A rope descender has a side cover that swings open to let the rope in. This part is the hinge that joins the cover to the body for good. Heights are from the body's front face, positive towards the cover.

- Body: aluminium 7075-T6, from 0 to −6 mm, with a 6.5 mm hole. At the back the hole has a 45° countersink, 1.2 mm deep and 8.9 mm across.
- Cover: an 8.0 mm hole through a land from 0.05 to 7.65 mm, then a 10.0 mm recess up to the outer face at 9.0 mm.
- The cover swings well past 90° and must stay free, with about 0.1 mm of end play.
- The back must end flush; the front may stand up to 1 mm out of the recess.
- The rope's load goes through the body. The hinge sees handling and knocks, in wet and grit.
- 4,000 a year, in a shop that won't buy forming tools for small parts.

The joint must be permanent in the body yet loose in the cover, so I make a shouldered rivet. The shoulder is 7.94 mm across and 7.7 mm long and stands on the body's face. It takes the riveting force, so the 7.6 mm land of the cover keeps 0.1 mm of play as long as the shoulder doesn't sink into the body. It stands on a ring of only 16 mm², which yields at about 7 kN (440 MPa). Squeezing the whole tail flat at once would take some 32 kN (62 mm² at 515 MPa), so the tail is set orbitally, with about a fifth of that, and never with more than 7 kN.

The tail is turned straight, 6.46 mm across and 6.6 mm long, so 0.6 mm of it stands out behind the 6.5 mm hole. It is then spread to 8.9 mm to fill the countersink flush. That needs a ductile steel that also stands the wet: 304 stainless. At 4,000 a year without forming tools, it is turned from bar.

The head is 9.5 mm across, so it overlaps the cover's hole by 0.75 mm all round and clears the recess by 0.25 mm. It is 1.8 mm thick and ends 0.5 mm above the cover, with its edge bevelled.

CAD program (CadQuery, mm):

```python
"""Cover rivet, drawn as set; its tail is turned straight. Level 30 is the body's front face."""

import cadquery as cq

EYE_BACK = 24
PAD = 30
PLAY = 0.06
SINK = 1.2
COVER_RIVET = dict(d=6.5, head=9.5, tail=EYE_BACK, under=37.7, top=39.5, shoulder=8)


def rivet_profile(d, head, tail, under, top, shoulder=None):
    neck = [(d - 0.04, PAD), (shoulder - PLAY, PAD), (shoulder - PLAY, under)] if shoulder else [(d - 0.04, under)]
    return [(d - 0.04, tail + SINK), *neck, (head, under), (head, top - 0.4), (head - 0.8, top)]


rivet = COVER_RIVET
profile = [(0, rivet["tail"]), (rivet["d"] + 2 * SINK, rivet["tail"]), *rivet_profile(**rivet), (0, rivet["top"])]

result = (
    cq.Workplane("XZ")
    .polyline([(d / 2, z) for d, z in profile])
    .close()
    .revolve(360, (0, 0, 0), (0, 1, 0))
)
```
